Background: a slip clutch protects the rotary drive of a water-driven sewer hammer. This part passes the springs' force to the slipping ring and is one of its two friction faces. The datum is its contact plane with the ring.

- Ring, in front: hardened steel, 68 to 84 mm across, with a chamfer inside, so that its contact face starts at 71 mm. It slips at 230 N m, half of it on this face.
- Springs, behind: a stack of disc springs 70 mm across and 35.5 mm inside, 13.8 mm high as fitted, its rear end at 19.8 mm. The outer edge of the first spring presses with 20 kN.
- A fixed bush, 35 mm across, runs through the middle and guides the springs.
- Fixed body: its face is at 19.8 mm, with six holes of 4.1 mm, 9 mm deep, evenly spaced on radius 38.5 mm. They may serve to stop this part from turning.
- The bore round everything is 84 mm.
- As the faces wear, the part must follow by 1.5 mm.
- Water is the only lubricant; 40 are needed a year.

The part has to press, slide forward as it wears, and not turn. I make it a cup, turned from cored phosphor bronze, which slips well on hardened steel in water.

The floor is 6 mm thick and takes the spring's edge at 70 mm, almost behind the ring. The bush centres the stack with 0.25 mm of room all round, and the rim, 71 mm inside, clears it by 0.5 mm. The rim stops 0.8 mm short of the fixed body, so the springs and not the rim carry the load.

Six reamed holes in the rim, 4 mm across and 9 mm deep, hold pressed pins that slide in the body's holes. The torque of 115 N m puts 115 / (6 × 0.0385) = 500 N on each pin, or 40 MPa of shear. The rim is just wide enough: 1 mm of bronze is left inside each hole. The bore of 44 mm clears the bush by 4.5 mm.

The model, in build123d:

```python
"""Pressure plate."""

import math
from typing import NamedTuple
from build123d import *

SLIP = 0.1  # play of the plate in the bore round it, on the diameter
HOUSING_D = 134
PISTON_END_X = 236
NUT_FLANGE = 5
CLUTCH_D = 84
WASHER_T = 8
CLUTCH_L = 29
PRESSURE_BORE = 44
PRESSURE_T = 6
PRESSURE_RIM = 13
PRESSURE_RIM_D = 71
WASHER_X = PISTON_END_X + NUT_FLANGE
CLUTCH_X = WASHER_X + WASHER_T
PRESSURE_X = CLUTCH_X + CLUTCH_L
DISC_SPRING_X = PRESSURE_X + PRESSURE_T
DOWEL_D = 4
DOWEL_DEPTH = 9
PLATE_PINS, PLATE_PIN_R = range(15, 360, 60), 38.5  # they keep the pressure plate from turning


class Round(NamedTuple):
    """A turned piece. A corner is (diameter, station) or (diameter, station, chamfer); bores start at their mouth."""

    outside: list
    front: list = ()  # the bore from the front
    rear: list = ()  # the bore from the rear
    grooves: list = ()  # (root diameter, from, to)
    galleries: list = ()  # grooves in a bore: (diameter, from, to)
    threads: list = ()  # (male, diameter, pitch, from, to)

    @property
    def x(self):
        return self.outside[0][1]

    @property
    def length(self):
        return self.outside[-1][1] - self.x


PRESSURE_PLATE = Round([(CLUTCH_D - SLIP, PRESSURE_X, 0.5), (CLUTCH_D - SLIP, DISC_SPRING_X + PRESSURE_RIM, 0.5)],
                       rear=[(PRESSURE_RIM_D, DISC_SPRING_X + PRESSURE_RIM, 0.3), (PRESSURE_RIM_D, DISC_SPRING_X), (PRESSURE_BORE, DISC_SPRING_X, 0.3),
                             (PRESSURE_BORE, PRESSURE_X, 0.5)])


def polar(r, angle):
    return r * math.cos(math.radians(angle)), r * math.sin(math.radians(angle))


def broken(corners, x, bore=False):
    """A profile as (radius, z, rounding) points, measured from station x. A negative chamfer rounds the corner; a hollow rounding is negative."""
    points = [Vector(c[0] / 2, c[1] - x) for c in corners]
    beyond = Vector(1 if bore else -1, 0)
    out = []
    for corner, before, here, after in zip(corners, [points[0] + beyond, *points], points, [*points[1:], points[-1] + beyond]):
        size = corner[2] if len(corner) > 2 else 0
        if size:
            first, second = (here + (other - here).normalized() * abs(size) for other in (before, after))
            out += [(first.X, first.Y, 0), (second.X, second.Y, math.copysign(max(-size, 0), (here - before).cross(after - here).Z))]
        else:
            out.append((here.X, here.Y, 0))
    return out


def half_section(shape):
    """What a turned piece is revolved from: its outside, less its bores and grooves."""
    with BuildSketch(Plane.XZ) as section:
        points = broken(shape.outside, shape.x)
        points = [(0, 0, 0), *points, (0, shape.length, 0), (0, 0, 0)]
        with BuildLine():
            for a, b in zip(points, points[1:]):
                RadiusArc(a[:2], b[:2], -b[2]) if b[2] else Line(a[:2], b[:2])
        make_face()
        for bore in filter(None, (shape.front, shape.rear)):
            points = [p[:2] for p in broken(bore, shape.x, bore=True)]
            points = [(0, points[0][1]), *points, (0, points[-1][1])]
            Polygon(*(points if bore is shape.front else points[::-1]), align=None, mode=Mode.SUBTRACT)
        for d, start, end in shape.grooves:
            with Locations((d / 2, start - shape.x)):
                Rectangle(HOUSING_D, end - start, align=Align.MIN, mode=Mode.SUBTRACT)
        for d, start, end in shape.galleries:
            with Locations((0, start - shape.x)):
                Rectangle(d / 2, end - start, align=Align.MIN, mode=Mode.SUBTRACT)
    return section.sketch


def sunk(d, depth):
    """A hole from each current location, down its Z."""
    Cylinder(d / 2, depth, align=(Align.CENTER, Align.CENTER, Align.MAX), mode=Mode.SUBTRACT)


def hole_at(shape, r, angle, x, way):
    """The mouth of a hole along a turned piece, which goes toward the rear (way 1) or the front (way -1)."""
    return Location((*polar(r, angle), x - shape.x), (90 + 90 * way, 0, 0))


def cut_holes(holes):
    for place, d, depth in holes:
        with Locations(place):
            sunk(d, depth)


PRESSURE_HOLES = [(hole_at(PRESSURE_PLATE, PLATE_PIN_R, a, DISC_SPRING_X + PRESSURE_RIM, -1), DOWEL_D, DOWEL_DEPTH) for a in PLATE_PINS]

with BuildPart() as plate:
    revolve(half_section(PRESSURE_PLATE), Axis.Z)
    cut_holes(PRESSURE_HOLES)

result = plate.part
```
